The hub of a swinging press head turns 80° to and fro on a fixed kingpin, about 2 s a swing, and a 60 x 80 x 8 mm lip seal in the hub keeps grease in and dust out at the top. Counted up from the upper bearing's inner ring, the seal sits from 2.25 to 10.25 mm, but the pin there is only 40 mm thick and its thread undercut begins at 7.25 mm, so the seal needs a running surface of its own. That piece is slid down through the fitted seal and clamped between the bearing ring and an M40 lock nut, and it passes on the 2,490 N with which pressing lifts the head, besides the bearing's own thrust; 150 a year.

The lip needs a smooth 60 mm cylinder where the pin has a 40 mm neck and an undercut. A plain ring between bearing and nut provides it, and the bearing can still be slid on from above.

The ring is 12 mm high. Its full diameter starts 2 mm up, just below the seal, and goes on past the seal's top. Below that it tapers by 0.7 mm in radius, because this end is pushed through the fitted seal and a sharp edge would cut the lip.

The bore is 40.1 mm, so the ring slides over the neck by hand. The nut bears on about 800 mm², and 2,490 / 800 = 3 MPa, which leaves ample room for the bearing's thrust.

It is turned from C45 tube and blackened. The outside is ground, since turning marks would wear the lip. The lip moves only 42 mm in 2 s, or 21 mm/s, so I leave the steel unhardened.

CAD program (CadQuery, mm):

```python
"""Seal sleeve."""

import cadquery as cq

KINGPIN_NECK = 40
UPPER_SEAL = (60, 80, 8)
SLEEVE_H = 12

bore, r = KINGPIN_NECK / 2 + 0.05, UPPER_SEAL[0] / 2

# profile (radius, z)
profile = [
    (bore + 0.5, 0),
    (r - 0.7, 0),
    (r, 2),
    (r, SLEEVE_H - 0.5),
    (r - 0.5, SLEEVE_H),
    (bore + 0.5, SLEEVE_H),
    (bore, SLEEVE_H - 0.5),
    (bore, 0.5),
]

result = cq.Workplane("XZ").polyline(profile).close().revolve(360, (0, 0, 0), (0, 1, 0))
```
